Each of our test hubs needs a flag that darkens a slotted photo switch once a turn, to mark its home position. We make 20 hubs a year.

The flag lies on the hub's flat face, which is 25 mm across. The motor's 5 mm shaft stands 2 mm out of that face, on centre, and can locate the flag. One M3 pan screw with a 5.6 mm head holds it, in a tapped hole 10 mm from the axis. Home must be adjustable over at least 130 degrees by loosening that screw.

The switch's beam passes 35.5 mm from the axis. Its fork is 5 mm wide, with its middle 1 mm in front of the hub's face, and the fork's floor is 42 mm from the axis. The beam should stay dark for 10 to 20 degrees of turn. The load is only its own inertia, reversing at up to 360 degrees a second.

The middle of the fork lies 1 mm off the hub's face, so a flat 2 mm plate runs centrally with 1.5 mm on each side and needs no bend. It is laser-cut from 5052-H32, tumbled and anodised.

A 30 mm disc has a 5.2 mm bore that centres it on the shaft. Opposite the tab, a curved slot 3.4 mm wide at 10 mm radius spans 150 degrees, which gives the adjustment. The screw's 5.6 mm head covers the slot with 1.1 mm on each side.

The tab reaches 38 mm from the axis: 2.5 mm past the beam, and about 4 mm short of the fork's floor. It is 9 mm wide, so the beam stays dark for 2 x asin(4.5 / 35.5) = 14.6 degrees. Corners of 1 mm radius ease the step from disc to tab and the tab's free end.

The part in build123d (millimetres):

```python
"""Flag plate."""

from build123d import *

FLAG_D = 30
FLAG_T = 2
FLAG_BORE = 5.2
FLAG_W = 9
FLAG_REACH = 38
SLOT_R, SLOT_W, SLOT_ARC = 10, 3.4, 150
CUT = Mode.SUBTRACT


def flag_outline():
    with BuildSketch() as outline:
        Circle(FLAG_D / 2)
        Rectangle(FLAG_REACH, FLAG_W, align=(Align.MIN, Align.CENTER))
        fillet(outline.vertices().filter_by(lambda v: v.X > 0), 1)
        Circle(FLAG_BORE / 2, mode=CUT)
        SlotArc(Edge.make_circle(SLOT_R, start_angle=180 - SLOT_ARC / 2, end_angle=180 + SLOT_ARC / 2), SLOT_W, mode=CUT)
    return outline.sketch


with BuildPart() as flag:
    extrude(flag_outline(), amount=FLAG_T)

result = flag.part
```
